- Joins a pellet extruder to a robot's tool face. Datum: the tool axis, taken as horizontal, with up toward the extruder's gearmotor.
- Robot side: a round adapter, 125 mm across and 20 mm thick, with a 40 mm spigot standing 5 mm proud, six M8 screws on a 100 mm circle, one of them straight above the axis, and an 8 mm dowel 50 mm to the left of the axis, seen from the robot.
- Extruder side: a flat foot, 95 mm wide, reaching from 30 below the axis to 120 above. It has four M8 threads, 16 mm deep, 36 to each side of the axis, 72 and 106 above it.
- Extruder with hopper and pellets: about 20 kg, centred about 90 mm in front. Its nozzle is 295 mm below the axis.
- Fitted and removed by the owner with hex keys.
- 400 a year.

The foot covers most of the robot's screws, so two sets of screws have to pass each other. The six for the robot go in first, from the front, with their heads sunk 8.5 mm so that the foot lies flat over them. The four for the extruder come from behind. They sit at least 80 mm from the axis, beyond the adapter's edge, where a key can reach them.

That sets the thickness. 15 mm leaves 6.5 mm under the sunk heads. Strength asks for little: 20 kg at 90 mm is 18 N m, or about 4 MPa in the 128 mm wide plate.

A 40 mm recess, 6 deep, takes the spigot and centres the plate. The dowel's 8.1 mm hole sets its angle, and its play moves the nozzle by about 0.6 mm in all. The foot is placed far less well: it has to come off before the plate can, and only its four screws hold it in place. Their 9 mm holes leave 0.5 mm all round, at 40 mm from the middle of the four, and the nozzle is 384 mm below that middle, so it can land about 5 mm off to either side. After each fitting, the nozzle's place and lean must be measured and set in the robot's controller before it prints.

It is 6061, laser-cut to 128 x 250 mm, then drilled and bored on the mill, tumbled and anodised. The lower end runs on to 130 mm below the axis.

The model, in FreeCAD:

```python
"""Mount plate. X runs forward along the tool axis, Y to the left and Z up; the plate's rear face lies at X = 195."""

import math
import FreeCAD as App
import Part
from FreeCAD import Vector

CLEAR = {3: 3.4, 4: 4.5, 5: 5.5, 6: 6.6, 8: 9, 10: 11, 12: 13.5, 20: 22}
SINK = {4: 8, 5: 10, 6: 11, 8: 15, 10: 18, 12: 20, 20: 42}
FORWARD = Vector(1, 0, 0)


def polar(r, angle, x=0, y=0):
    return (x + r * math.cos(math.radians(angle)), y + r * math.sin(math.radians(angle)))


def circle_of(d, count, start=0):
    return [polar(d / 2, start + k * 360 / count) for k in range(count)]


def grid(xs, ys):
    return [(x, y) for x in xs for y in ys]


FLANGE_X = 175
TOOL_SPOTS = circle_of(100, 6, 30)
DOWEL_SPOTS = [(50, 0)]

ADAPTER_T, TOOL_SPIGOT = 20, 40
MOUNT_X, MOUNT_T = FLANGE_X + ADAPTER_T, 15
MOUNT_FACE, MOUNT_CORNER = MOUNT_X + MOUNT_T, 6
EXTRUDER_SPOTS = grid((-36, 36), (72, 106))
SEAT_DEPTH, SEAT_LEAD = 6, 0.8


def plain(spots, d):
    """Holes of diameter d through the plate, at (y, z)."""
    return [Part.makeCylinder(d / 2, MOUNT_T + 2, Vector(MOUNT_X - 1, y, z), FORWARD) for y, z in spots]


def sunk(spots, d, depth):
    """Counterbores in the front face, at (y, z)."""
    return [Part.makeCylinder(d / 2, depth + 1, Vector(MOUNT_FACE - depth, y, z), FORWARD) for y, z in spots]


plate = Part.makeBox(MOUNT_T, 128, 250, Vector(MOUNT_X, -64, -130))
corners = [e for e in plate.Edges if e.BoundBox.XLength > MOUNT_T / 2]
plate = plate.makeFillet(MOUNT_CORNER, corners)

# a bored seat with its lead-in
centre = Vector(MOUNT_X, 0, 0)
plate = plate.cut(Part.makeCylinder(TOOL_SPIGOT / 2, SEAT_DEPTH, centre, FORWARD))
plate = plate.cut(Part.makeCone(TOOL_SPIGOT / 2 + SEAT_LEAD, TOOL_SPIGOT / 2, SEAT_LEAD, centre, FORWARD))

holes = plain(TOOL_SPOTS, CLEAR[8]) + sunk(TOOL_SPOTS, SINK[8], 8.5)
holes += plain(EXTRUDER_SPOTS, CLEAR[8])
holes += plain(DOWEL_SPOTS, 8.1)
for hole in holes:
    plate = plate.cut(hole)

result = plate.removeSplitter()
Part.show(result)
```
